In a four-pole contactor, this part links the armature to the moving contacts. It travels 6 mm towards the wall; contacts touch after 4. Zero is the contactor's centre on the back of the housing's deck, z outwards, in mm. The open carrier rests there under 40 N.

- Armature back: 66 x 30 x 9, front at z = -3, M3 cross-hole at z = -7.5.
- Deck openings: 18 x 10.6 at x = ±10.75 and ±32.25.
- Two live bridges per opening: 5 thick, 6.6 apart, seated at z = 17.5. Their springs (5 outside, 3.6 inside) end at z = 34 and reach 15.4 N each.
- Cover slots: 5.2 x 6.5 at x = ±5.5 and ±16.5. Auxiliary switches grip heads 4.8 wide and 2 high, ending at z = 55.
- Interlock: a twin contactor stands 90 away. A loose 10 mm pin midway, at z = -13.1, must let only one close.

Side walls are 84 apart. 2,000 yearly.

One insulating piece has to carry eight live bridges and work the interlock, so it is moulded in PBT-GF30 V0. The mould opens along the bridge windows; only the armature's pocket needs a slide.

The cross bar is 82.6 mm wide. Two closed carriers would leave 90 - 82.6 = 7.4 mm between them, too little for the 10 mm pin. The bar's ends slope at 35° to the stroke, so the first carrier to move pushes the pin under the other. That works up to a friction of tan((90° - 35°) / 2) = 0.52.

Four towers, 17.4 x 10 mm, slide in the deck with 0.3 mm a side. Each has two 5.4 mm windows over a 3 mm seat. When the tips meet, the bridges stop and the seat moves on 2 mm, compressing the springs. Small pegs centre the springs. A lower window leaves 2.7 mm posts instead of a thick block.

An M3 cross screw holds the armature, and a coupler passes through each cover slot.

CAD program (FreeCAD, mm):

```python
"""Carrier. Cross bar on the armature: a window for each bridge, and couplers for the auxiliary blocks.

Here z counts from the contactor's back, 66 mm behind the brief's zero (DECK_Z).
"""

import FreeCAD as App
import Part
from FreeCAD import Vector
from math import radians, tan

DRAFT = 0.5
POLE_PITCH = 21.5
POLES = [POLE_PITCH * (i - 1.5) for i in range(4)]
CASE_WALL = 2.5
STACK = 30
YOKE = 9
CONTACT_GAP = 4
CARRIER_W, CARRIER_L, CARRIER_Z = 82.6, STACK + 5, 54.5
SLOPE, SLOPE_ANGLE = 3, 35  # to the stroke: it moves the locking pin up to a friction of 0.52
ARMATURE_SEAT = (CARRIER_W - 8, STACK + 0.6)
ARMATURE_TOP = 63
DECK_Z = 66
CHAMBER_Z = DECK_Z + CASE_WALL
STRAP_W = 12
STRAP_T = 5
STRAP_TOP = CHAMBER_Z + STRAP_T
TIP_T = 1.5
BRIDGE_T = 5
BRIDGE_SEAT = 3
BRIDGE_PITCH = 6.6
BRIDGE_XS = [x + s * BRIDGE_PITCH / 2 for x in POLES for s in (-1, 1)]
BRIDGE_Z = STRAP_TOP + 2 * TIP_T + CONTACT_GAP
TOWER, WINDOW_TOP, PEG_D = (17.4, 10), 100, 3
COUPLER_XS, COUPLER_TOP = (-16.5, -5.5, 5.5, 16.5), 121


def pad(size, start, end, at=(0, 0), draft=0):
    """Block along y with a rectangle (w, h) centred at (x, z); draft narrows it toward its end."""
    w, h = size
    x, z = at
    taper = 2 * abs(end - start) * tan(radians(draft))
    (y1, w1, h1), (y2, w2, h2) = sorted([(start, w, h), (end, w - taper, h - taper)])
    return Part.makeWedge(x - w1 / 2, y1, z - h1 / 2, z - h2 / 2, x - w2 / 2,
                          x + w1 / 2, y2, z + h1 / 2, z + h2 / 2, x + w2 / 2)


half, tower_top = CARRIER_W / 2, WINDOW_TOP + 3

# the sloping ends work the locking pin
bar = pad((CARRIER_W, DECK_Z - CARRIER_Z), 0, CARRIER_L / 2, (0, (DECK_Z + CARRIER_Z) / 2), DRAFT)
slopes = []
for side in (-1, 1):
    turn = App.Rotation(Vector(0, 1, 0), side * SLOPE_ANGLE) * App.Rotation(Vector(0, 0, 1), side * DRAFT)
    slope = Part.makeBox(10, CARRIER_L, 20, Vector(5 * side - 5, -5, -5))
    slopes.append(slope.transformed(App.Placement(Vector(side * (half - SLOPE), 0, CARRIER_Z), turn).toMatrix()))
bar = bar.cut(slopes)

# one half, from the middle plane to +y
pads = [pad((TOWER[0], tower_top - ARMATURE_TOP), 0, TOWER[1] / 2, (x, (tower_top + ARMATURE_TOP) / 2), DRAFT) for x in POLES]
pads += [pad((4, COUPLER_TOP - WINDOW_TOP), 0, 3, (x, (COUPLER_TOP + WINDOW_TOP) / 2)) for x in COUPLER_XS]
pads += [pad((4.8, 2), 0, 3, (x, COUPLER_TOP - 1)) for x in COUPLER_XS]
carrier = bar.multiFuse(pads).removeSplitter()

pockets = []
for width, xs, low, high in ((STRAP_W, POLES, DECK_Z, BRIDGE_Z), (BRIDGE_T + 0.4, BRIDGE_XS, BRIDGE_Z + BRIDGE_SEAT - 0.04, WINDOW_TOP + 0.04)):
    pockets += [pad((width, high - low), TOWER[1] / 2, 0, (x, (low + high) / 2), DRAFT) for x in xs]
pockets.append(Part.makeCylinder(3.2 / 2, CARRIER_L, Vector(0, 0, ARMATURE_TOP - YOKE / 2), Vector(0, 1, 0)))
carrier = carrier.cut(pockets)

carrier = carrier.fuse(carrier.mirror(Vector(0, 0, 0), Vector(0, 1, 0))).removeSplitter()

peg_l = 2.5
peg_end = PEG_D / 2 - peg_l * tan(radians(10))
pegs = [Part.makeCone(PEG_D / 2, peg_end, peg_l, Vector(x, 0, WINDOW_TOP + 1), Vector(0, 0, -1)) for x in BRIDGE_XS]
carrier = carrier.multiFuse(pegs).removeSplitter()

seat = pad(ARMATURE_SEAT, CARRIER_Z, ARMATURE_TOP, draft=DRAFT)
carrier = carrier.cut(seat.rotated(Vector(0, 0, 0), Vector(1, 0, 0), 90))

result = carrier.removeSplitter()
Part.show(result)
```
